The deck is the backbone of a 110 g walking toy that a child assembles by hand; 100,000 are needed a year. With x across, y rearward and z up from the drive shaft, it carries an AA cell (up to 14.5 × 50.5 mm) lengthwise at z 22.5, between two sprung wire contacts that need 56.4 mm between end walls and have 4.9 mm necks to be held in those walls, and a slide switch (plate 19.5 × 5.8 mm, holes 15 mm apart) at y 43, held up by a cover that grips 2 mm pins below the deck. Gear frames on both sides offer bores for 3.6 mm pins at y ±7.7, z 13.5, with mouths at x ±22.2; an 18 mm wide gearbox lies underneath with its roof at z 12.75 and an ear (x -12, y -9, z 9.7 to 11.1) slotted for a 2.2 mm pin, held by a clamp whose hooks come up at x ±10.7, y -22.5, and a handle has 3.3 mm square split pegs at x ±11.8, y 0.

Nearly everything meets here, so one ABS injection moulding replaces a stack of brackets. The plate is 1.5 mm thick and 100.5 mm long.

Four 3.6 mm posts point sideways into the frames. The mould parts through their axes, so they need no sliding cores. A gusset over each post ends at x ±22.2 and stops the frame there.

The trough is 14.8 mm wide at its floor. Its sides end at z 24, so most of the cell's upper half stands free for fingers. Each end wall has a notch open at the top, with two upright ribs 4.7 mm apart that wedge the 4.9 mm neck without an undercut.

The handle's pegs enter sockets 5.5 mm deep, whose four walls hold them square. Slots let the clamp's hooks through. At the tail a pocket takes the switch's plate, and two 2 mm pins pass through its holes.

The model, in FreeCAD:

```python
"""Deck."""

import math

import FreeCAD as App
import Part
from FreeCAD import Vector

DRAFT = 0.5
WALL = 1.5
PLAY = 0.2  # of the gearbox clamp in its slots, along y
SEAT_PLAY = 0.08  # of the notches round the contacts' necks, on the diameter
LEAD_IN = 0.4  # chamfer of the posts' ends
EJECTOR_MARK = (3.4, 0.1)  # diameter, depth
FRAME_X = 31
TUBE_END = 8.8
CASE_X = 9
EAR_AT = (-12, -9)
EAR_Z = (9.7, 11.1)
EAR_PIN_D = 2.2
DECK_Z = 13.5
DECK_UNDER = DECK_Z - WALL / 2
DECK_TOP = DECK_Z + WALL / 2
DECK_X = 13.3
DECK_TAIL = 48.2
DECK_EDGE = 0.4
DECK_MARKS = ((10.8, 13), (10.8, 29.5))
DECK_NOSE = ((DECK_X, -4.5), (15.1, -13), (15.8, -21.5), (14.8, -31.5), (13, -39), (10.2, -45), (5.5, -50.3), (0, -52.3))
POST_Y = 7.7
POST_D = 3.6
POST_END = 30
GUSSET_T = 1.3
GUSSET_TOP = (22.5, 16.3)  # at the trough, at the frame
TROUGH_X = 8.6
TROUGH_WALL = 1.2
TROUGH_Y = (-25.5, 34.5)
TROUGH_END_WALL = 1.8
TROUGH_SIDE_TOP = 24
TROUGH_END_TOP = 26.7
NOTCH_RIB = (0.7, 0.1)  # on each cheek of a contact's notch: wide, bite on the neck
SPIRAL_BAY = (11.4, 0.9)  # the recess for a contact's coil: wide, deep
CRADLE_Y = (-10, 23)
CRADLE = (9.3, 2.9, 1.1)  # wide, high, thick
WIRE_HOLE = (9.5, -33.5)
WIRE_HOLE_D = 2.4
WIRE_SLIT = 1.2  # from the hole to the deck's edge
WIRE_SLOT_Y = 36.6
WIRE_SLOT = (3, 2.4)
CLAMP_Y = -22.5
CLAMP_L = 9
CLAMP_SLOT = (9.95, 12.5)
HANDLE_X = 11.8
PRONG_SPAN = 3.3  # square
HANDLE_SOCKET = (5.4, 5.6, 5.5)  # across, along, deep
SOCKET_PLAY = 0.1
CELL_D = 14.3
CELL_Z = 22.5
CONTACT_WIRE = 0.7
NECK_R = 2.1
SWITCH_Y = 43
SWITCH_PLATE = (19.5, 5.8, 0.4)
SWITCH_HOLE_PITCH = 15
SWITCH_PIN_D = 2
SWITCH_PIN_L = 2.6  # under the deck
SWITCH_KNOB = (3, 7.5)  # square, high
SWITCH_TRAVEL = 3
SWITCH_PAD = (23.5, 8.8, 1.25)
UP = Vector(0, 0, 1)


def pin(d, z0, z1, lead):
    """A straight pin or hole from z0 to z1, with a lead-in chamfer at z1."""
    way = 1 if z1 > z0 else -1
    straight = abs(z1 - z0) - lead
    body = Part.makeCylinder(d / 2, straight, Vector(0, 0, z0), UP * way)
    tip = Part.makeCone(d / 2, d / 2 - lead, lead, Vector(0, 0, z0 + way * straight), UP * way)
    return body.fuse(tip)


def slab(wire, height):
    return Part.Face(wire).extrude(Vector(0, 0, height))


def both(point):
    """A point and its mirror image in x."""
    return (point[0], point[1]), (-point[0], point[1])


def rectangle(at, width, length, z):
    """A rectangular wire centred on a point."""
    x, y = width / 2, length / 2
    corners = [Vector(at[0] + i * x, at[1] + j * y, z) for i, j in ((1, 1), (-1, 1), (-1, -1), (1, -1))]
    return Part.makePolygon(corners + corners[:1])


def rounded_rectangle(at, width, length, radius, z):
    """A rectangular wire with round corners, centred on a point."""
    x, y = width / 2 - radius, length / 2 - radius
    arcs = []
    for n, (i, j) in enumerate(((1, 1), (-1, 1), (-1, -1), (1, -1))):
        centre = Vector(at[0] + i * x, at[1] + j * y, z)
        arcs.append(Part.makeCircle(radius, centre, UP, 90 * n, 90 * (n + 1)))
    edges = []
    for arc, following in zip(arcs, arcs[1:] + arcs[:1]):
        start = arc.valueAt(arc.LastParameter)
        end = following.valueAt(following.FirstParameter)
        edges += [arc, Part.makeLine(start, end)]
    return Part.Wire(edges)


def block(at, width, length, z0, z1):
    """A box centred on a point, from z0 to z1."""
    return Part.makeBox(width, length, z1 - z0, Vector(at[0] - width / 2, at[1] - length / 2, z0))


def drafted_block(at, width, length, z0, z1, draft):
    """A block of the given size at z0; it narrows toward z1 by the draft."""
    inset = 2 * (z1 - z0) * math.tan(math.radians(draft))
    return Part.makeLoft([rectangle(at, width, length, z0), rectangle(at, width - inset, length - inset, z1)], True, True)


def upright(points, y0, y1):
    """A prism from y0 to y1 on a polygon of (x, z) points."""
    corners = [Vector(x, y0, z) for x, z in points]
    return Part.Face(Part.makePolygon(corners + corners[:1])).extrude(Vector(0, y1 - y0, 0))


def deck_outline(z):
    curve = Part.BSplineCurve()
    curve.interpolate(Points=[Vector(x, y, z) for x, y in DECK_NOSE], InitialTangent=Vector(0.3, -1, 0), FinalTangent=Vector(-1, 0, 0))
    curve.join(curve.toShape().mirror(Vector(0, 0, 0), Vector(1, 0, 0)).Curve)
    radius = 4
    x, y = DECK_X - radius, DECK_TAIL - radius
    edges = [
        curve.toShape(),
        Part.makeLine(Vector(-DECK_X, DECK_NOSE[0][1], z), Vector(-DECK_X, y, z)),
        Part.makeCircle(radius, Vector(-x, y, z), UP, 90, 180),
        Part.makeLine(Vector(-x, DECK_TAIL, z), Vector(x, DECK_TAIL, z)),
        Part.makeCircle(radius, Vector(x, y, z), UP, 0, 90),
        Part.makeLine(Vector(DECK_X, y, z), Vector(DECK_X, DECK_NOSE[0][1], z)),
    ]
    return Part.Wire(edges)


def switch_pocket():
    wire = rounded_rectangle((0, SWITCH_Y), SWITCH_PLATE[0] + 0.5, SWITCH_PLATE[1] + 0.4, 2, DECK_UNDER)
    return slab(wire, WALL)


def handle_sockets():
    """The two square holes for the handle's split pegs; they narrow downward by the draft."""
    depth = HANDLE_SOCKET[2]
    size = PRONG_SPAN + SOCKET_PLAY
    return [drafted_block(at, size, size, DECK_TOP - depth, DECK_TOP, -DRAFT) for at in both((HANDLE_X, 0))]


front, rear = TROUGH_Y
middle, length = (front + rear) / 2, rear - front
shoulder = FRAME_X - TUBE_END
neck = NECK_R + (CONTACT_WIRE + SEAT_PLAY) / 2
crest = NECK_R + CONTACT_WIRE / 2 - NOTCH_RIB[1]
bay_w, bay_depth = SPIRAL_BAY
end_wall = TROUGH_END_WALL + bay_depth

deck = slab(deck_outline(DECK_UNDER), WALL)
deck = deck.makeChamfer(DECK_EDGE, [e for e in deck.Edges if e.CenterOfMass.z > DECK_TOP - 0.01])

# ejector marks
marks = [
    Part.makeCylinder(EJECTOR_MARK[0] / 2, EJECTOR_MARK[1], Vector(x, y, DECK_TOP - EJECTOR_MARK[1]))
    for mark in DECK_MARKS
    for x, y in both(mark)
]
deck = deck.cut(marks)

# the handle's sockets
lugs = []
lug_end = DECK_TOP - HANDLE_SOCKET[2]
inset = (DECK_Z - lug_end) * math.tan(math.radians(DRAFT))
for at in both((HANDLE_X, 0)):
    top = rounded_rectangle(at, HANDLE_SOCKET[0], HANDLE_SOCKET[1], 1, DECK_Z)
    bottom = rounded_rectangle(at, HANDLE_SOCKET[0] - 2 * inset, HANDLE_SOCKET[1] - 2 * inset, 1 - inset, lug_end)
    lugs += [slab(top, DECK_TOP - DECK_Z), Part.makeLoft([bottom, top], True, True)]
deck = deck.fuse(lugs)
deck = deck.cut(handle_sockets())

# four posts, each under a gusset whose end stops the frame
gusset_outline = upright(
    [
        (-shoulder, DECK_Z),
        (shoulder, DECK_Z),
        (shoulder, GUSSET_TOP[1]),
        (TROUGH_X, GUSSET_TOP[0]),
        (-TROUGH_X, GUSSET_TOP[0]),
        (-shoulder, GUSSET_TOP[1]),
    ],
    -2 * POST_Y,
    2 * POST_Y,
)
posts = []
for y in (-POST_Y, POST_Y):
    gusset = drafted_block((0, y), 2 * shoulder, GUSSET_T, DECK_Z, GUSSET_TOP[0], DRAFT)
    posts.append(gusset.common(gusset_outline))
    for side in (-1, 1):
        post = pin(POST_D, side * (CASE_X + 0.5), side * POST_END, LEAD_IN)
        posts.append(post.rotated(Vector(0, 0, 0), Vector(0, 1, 0), 90).translated(Vector(0, y, DECK_Z)))
deck = deck.fuse(posts)

# cell trough
deck = deck.fuse(drafted_block((0, middle), 2 * TROUGH_X, length, DECK_TOP, TROUGH_END_TOP, DRAFT))
bay = drafted_block((0, middle), 2 * (TROUGH_X - TROUGH_WALL), length - 2 * end_wall, DECK_TOP, TROUGH_END_TOP, -DRAFT)
bay = bay.makeFillet(0.5, [e for e in bay.Edges if e.CenterOfMass.z < DECK_TOP + 0.01])
deck = deck.cut(bay)
deck = deck.cut(block((0, middle), 3 * TROUGH_X, length - 2 * end_wall - 1, TROUGH_SIDE_TOP, TROUGH_SIDE_TOP + 5))

# for the contacts' coils
recess_z = CELL_Z - bay_w / 2
recesses = drafted_block((0, middle), bay_w, length - 2 * TROUGH_END_WALL, recess_z, recess_z + bay_w, -DRAFT)
recesses = recesses.makeFillet(
    bay_w / 2 - 0.5,
    [e for e in recesses.Edges if e.CenterOfMass.z < recess_z + 0.01 and abs(e.CenterOfMass.x) > 1],
)
deck = deck.cut(recesses)

# notches for the contacts' necks
notch_outline = [(-neck, 0), (neck, 0), (neck, 1.8), (neck + 1.8, 5), (-neck - 1.8, 5), (-neck, 1.8)]
for y in (front - 1, rear - TROUGH_END_WALL - 1):
    depth = TROUGH_END_WALL + 2
    seat = Part.makeCylinder(neck, depth, Vector(0, y, CELL_Z), Vector(0, 1, 0))
    mouth = upright([(x, CELL_Z + z) for x, z in notch_outline], y, y + depth)
    deck = deck.cut(seat.fuse(mouth))

# upright ribs wedge the necks, and leave no undercut
rib_outline = [(crest, -neck), (neck + 0.2, -neck), (neck + 0.2, 1.7), (crest, 0.9)]
ribs = [
    upright([(side * x, CELL_Z + z) for x, z in rib_outline], y - NOTCH_RIB[0] / 2, y + NOTCH_RIB[0] / 2)
    for y in (front + TROUGH_END_WALL / 2, rear - TROUGH_END_WALL / 2)
    for side in (-1, 1)
]
deck = deck.fuse(ribs)

# cradles for the AA cell
cell = Part.makeCylinder(CELL_D / 2, length, Vector(0, front, CELL_Z), Vector(0, 1, 0))
cradles = [block((0, y), CRADLE[0], CRADLE[2], DECK_TOP, DECK_TOP + CRADLE[1]).cut(cell) for y in CRADLE_Y]
deck = deck.fuse(cradles)

# raised roof of the switch's pocket
pad = slab(rounded_rectangle((0, SWITCH_Y), SWITCH_PAD[0], SWITCH_PAD[1], 3.5, DECK_TOP), SWITCH_PAD[2])
pad = pad.makeFillet(0.6, [e for e in pad.Edges if e.CenterOfMass.z > DECK_TOP + SWITCH_PAD[2] - 0.01])
deck = deck.fuse(pad)
deck = deck.cut(switch_pocket())
pins = [
    pin(SWITCH_PIN_D, DECK_TOP, DECK_UNDER - SWITCH_PIN_L, 0.3).translated(Vector(x, y, 0))
    for x, y in both((SWITCH_HOLE_PITCH / 2, SWITCH_Y))
]
# locates the gearbox by its ear
pins.append(pin(EAR_PIN_D, DECK_UNDER, EAR_Z[0] - 0.3, 0.3).translated(Vector(EAR_AT[0], EAR_AT[1], 0)))
deck = deck.fuse(pins)

cut_top = DECK_TOP + SWITCH_PAD[2]
openings = [
    block((0, SWITCH_Y), SWITCH_KNOB[0] + SWITCH_TRAVEL + 0.8, SWITCH_KNOB[0] + 0.6, DECK_UNDER, cut_top),
    block((0, WIRE_SLOT_Y), WIRE_SLOT[0], WIRE_SLOT[1], DECK_UNDER, cut_top),
    Part.makeCylinder(WIRE_HOLE_D / 2, cut_top - DECK_UNDER, Vector(WIRE_HOLE[0], WIRE_HOLE[1], DECK_UNDER)),
    block((WIRE_HOLE[0] + DECK_X / 2, WIRE_HOLE[1]), DECK_X, WIRE_SLIT, DECK_UNDER, cut_top),
]
for at in both((sum(CLAMP_SLOT) / 2, CLAMP_Y)):
    openings.append(block(at, CLAMP_SLOT[1] - CLAMP_SLOT[0], CLAMP_L + PLAY, DECK_UNDER, cut_top))
deck = deck.cut(openings)

result = deck.removeSplitter()
Part.show(result)
```
